The same wheel serves a toy robot as foot and as eye. It spins freely by hand, indoors and without grease, and a child must be able to push it on and pull it off.

What it meets:
- A plastic pin, 9.8 mm thick at half length and 10 mm at the ends. Its round shoulder is 16 mm across. Snap barbs, 11 mm across with 45° ramps, begin 15.7 mm from the shoulder.
- The shoulder stands 12 mm off the panel that carries the pin; the wheel must not rub on that panel.
- On the feet, a soft tyre with a round seat of 45.4 mm bore, 2 mm deep, under a bead of 44.6 mm bore.
- A second wheel, its axis 64 mm away.

It should fit either way round. A foot carries up to 2.5 N along its axis. Four go into each robot, 400,000 a year, so it should be light and quick to cool.

A spool that is the same from both ends fits either way round: 46.6 mm across and 23 mm long, moulded in PP, which runs dry on the pin.

Both faces are dished 3.5 mm, which leaves 16 mm between their floors for the sleeve, and about 0.2 mm of end play between shoulder and barbs. The bore is 10 mm in the middle and drafts out to about 10.2 mm, following the waisted pin. The sleeve stops 0.15 mm short of each floor, so the pin's shoulder bears at its rim on six thin spokes.

The flange is 1.2 mm larger than the tyre's seat. Behind its 2 mm lip it steps in by 0.4 mm, where the bead closes.

A solid spool would cool slowly. Six pockets, three from each face in turn, leave most walls and floors 1.4 to 2.2 mm thick. The flanges stay solid, 3.4 mm thick at the edge and 3.8 mm at the drum; as rings only about 4 mm wide they cool from their sides too, but still take one and a half to two times as long as a 2.2 mm wall, and so set the cycle. Each mould half cores three pockets and half the sleeve; two slides form the drum between the flanges.

The model, in build123d:

```python
"""Hub. A spool about z = 0 with dished faces. Its windows are pockets from either face in turn, which keeps the walls even."""

import math
from build123d import *

LEAST_DRAFT = 0.6
COLLAR_D = 16
HUB_D, HUB_L = 46.6, 23
FLANGE_T, FLANGE_EDGE_R, FLANGE_CONE = 3.4, 0.9, 0.4
FLANGE_LIP, FLANGE_STEP = 2, 0.4
DRUM_D = 41
DRUM_RIBS, DRUM_RIB_W, DRUM_RIB_H = 4, 1.8, 1.3
DISH_IN_R, DISH_OUT_R, DISH_STEP, DISH_DEPTH = 11.8, 18.9, 1, 3.5
WINDOWS, WINDOW_IN_D, WINDOW_OUT_D = 3, 24.4, 37
WINDOW_WALL, WINDOW_FLOOR = 1.8, 2
RING_BORE, SLEEVE_D, SLEEVE_BORE = 21.6, 13.4, 10
SPOKE_T, SPOKE_SPREAD = 1.2, 15
SLEEVE_RELIEF, SLEEVE_LEAD = 0.15, 0.3  # the sleeve ends short, so that the collar bears at its rim, on the spokes
SLEEVE_L = HUB_L - 2 * DISH_DEPTH
DISH_SLOPE = (DISH_DEPTH - DISH_STEP) / (DISH_OUT_R - DISH_IN_R)


def tan(degrees):
    return math.tan(math.radians(degrees))


half, dish = HUB_L / 2, SLEEVE_L / 2
floor = Plane(origin=(DISH_IN_R, 0, WINDOW_FLOOR - dish), z_dir=(DISH_SLOPE, 0, 1))
with BuildPart() as window:
    with BuildSketch(Plane.XY.offset(half)) as sector:
        Circle(WINDOW_OUT_D / 2)
        Circle(WINDOW_IN_D / 2, mode=Mode.SUBTRACT)
        with PolarLocations(HUB_D / 4, 2 * WINDOWS, 90 / WINDOWS):
            Rectangle(HUB_D / 2, WINDOW_WALL, mode=Mode.SUBTRACT)
    extrude(sector.sketch.faces().sort_by(Axis.X)[-1], amount=-HUB_L, taper=LEAST_DRAFT)
    split(bisect_by=floor, keep=Keep.TOP)
with BuildPart() as hub:
    with BuildSketch(Plane.XZ) as profile:
        bore = SLEEVE_BORE / 2
        mouth, step = bore + dish * tan(LEAST_DRAFT), HUB_D / 2 - FLANGE_STEP
        Polygon((bore, 0), (DRUM_D / 2, 0), (DRUM_D / 2, half - FLANGE_T - FLANGE_CONE), (step, half - FLANGE_T), (step, half - FLANGE_LIP - FLANGE_STEP),
                (HUB_D / 2, half - FLANGE_LIP), (HUB_D / 2, half), (DISH_OUT_R + 0.3, half), (DISH_OUT_R, half - DISH_STEP), (DISH_IN_R, dish),
                (COLLAR_D / 2 - SLEEVE_LEAD, dish), (mouth + SLEEVE_LEAD, dish - SLEEVE_RELIEF), (mouth, dish - SLEEVE_RELIEF - SLEEVE_LEAD), align=None)
        fillet(profile.vertices().group_by(Axis.X)[-1].sort_by(Axis.Y)[-1], FLANGE_EDGE_R)
    revolve(axis=Axis.Z)
    with BuildSketch():
        with PolarLocations(DRUM_D / 2, DRUM_RIBS):
            Trapezoid(DRUM_RIB_W + 0.6, 2 * DRUM_RIB_H, 80, rotation=-90)
    extrude(amount=half - FLANGE_T + FLANGE_CONE)
    with BuildSketch(Plane.XY.offset(dish)):
        Circle(RING_BORE / 2)
        Circle(SLEEVE_D / 2, mode=Mode.SUBTRACT)
        for spread in (-SPOKE_SPREAD, SPOKE_SPREAD):
            with PolarLocations(RING_BORE / 2, WINDOWS, 180 / WINDOWS + spread):
                Rectangle(RING_BORE / 2, SPOKE_T, mode=Mode.SUBTRACT)
    extrude(amount=-dish, taper=LEAST_DRAFT, mode=Mode.SUBTRACT)
    mirror(about=Plane.XY)
    with PolarLocations(0, WINDOWS):
        add(window.part, mode=Mode.SUBTRACT)
        add(Rot(0, 180, 0) * window.part, mode=Mode.SUBTRACT)

result = hub.part
```
